Where a robot's cable harness enters its lower arm, it has to stay exactly on the shoulder axis while the arm turns 245° round it. The arm is open there, with a round mouth of about 222 mm. Design the piece that holds the harness's guide on that axis and covers most of the upper half of the mouth; the lower half stays open. The guide is a bought split bushing with an M50 thread and a lock nut 60 mm across. From the axis, the arm offers a flat land 130 mm up, with three M6 threads, 12 mm deep, at −50, 0 and +50 mm. There is no other support. Allow for a pull of 100 N from the harness in any direction. Splashes and dust reach it. 400 a year.

All support is at the top, so the piece is a flat tongue that hangs from three screws and carries the bushing 130 mm below. I cut it by laser from 4 mm S235 and powder coat it. A pull of 100 N along the axis bends it with about 12 N m near the land. There it is some 150 mm wide, which gives 12,000 / (150 × 4² / 6) = 30 MPa.

The outline widens to 200 mm at 60 mm above the axis, to cover the upper part of the mouth, and narrows to a 40 mm radius round the bushing. That radius leaves the lock nut a full seat. The bushing's hole is 50.5 mm, and the screws get 6.6 mm holes. All corners are round, so a cable that brushes past meets no point. The cut edges are drawn square and would still chafe it, so 0.3 mm comes off them all round before the coating.

CAD program (FreeCAD, mm):

```python
"""Shield. Covers most of the upper half of the lower arm's mouth, and holds the harness's guide on the shoulder axis.

Drawn flat: the shoulder axis is z, y points up the arm, and the face at z = 0 lies on the arm's land.
"""

import math
import FreeCAD as App
import Part
from FreeCAD import Vector

CLEAR = {3: 3.4, 4: 4.5, 5: 5.5, 6: 6.6, 8: 9, 10: 11, 12: 13.5, 16: 17.5, 20: 22}


def polar(radius, angle):
    return Vector(radius * math.cos(math.radians(angle)), radius * math.sin(math.radians(angle)), 0)


SHIELD_SHEET = 4
SHIELD_THREADS = [(-50, 130), (0, 130), (50, 130)]
SHOULDER_GLAND = 50


def belt(circles):
    """The face inside a taut band round circles (x, y, radius), listed anticlockwise."""
    rounds = [(Vector(x, y, 0), r) for x, y, r in circles]
    spans = list(zip(rounds, rounds[1:] + rounds[:1]))
    normals = [math.degrees(math.atan2((b - a).y, (b - a).x) - math.acos((r - s) / (b - a).Length)) for (a, r), (b, s) in spans]
    edges = []
    for ((a, r), (b, s)), before, after in zip(spans, normals[-1:] + normals, normals):
        sweep = (after - before) % 360
        edges.append(Part.Arc(*(a + polar(r, before + sweep * part) for part in (0, 0.5, 1))).toShape())
        edges.append(Part.makeLine(a + polar(r, after), b + polar(s, after)))
    return Part.Face(Part.Wire(edges))


shield = belt([(0, 0, 40), (80, 60, 20), (58, 130, 14), (-58, 130, 14), (-80, 60, 20)]).extrude(Vector(0, 0, SHIELD_SHEET))
holes = [Part.makeCylinder(SHOULDER_GLAND / 2 + 0.25, SHIELD_SHEET + 2, Vector(0, 0, -1))]
for x, y in SHIELD_THREADS:
    holes.append(Part.makeCylinder(CLEAR[6] / 2, SHIELD_SHEET + 2, Vector(x, y, -1)))
shield = shield.cut(holes)

result = shield
Part.show(result)
```
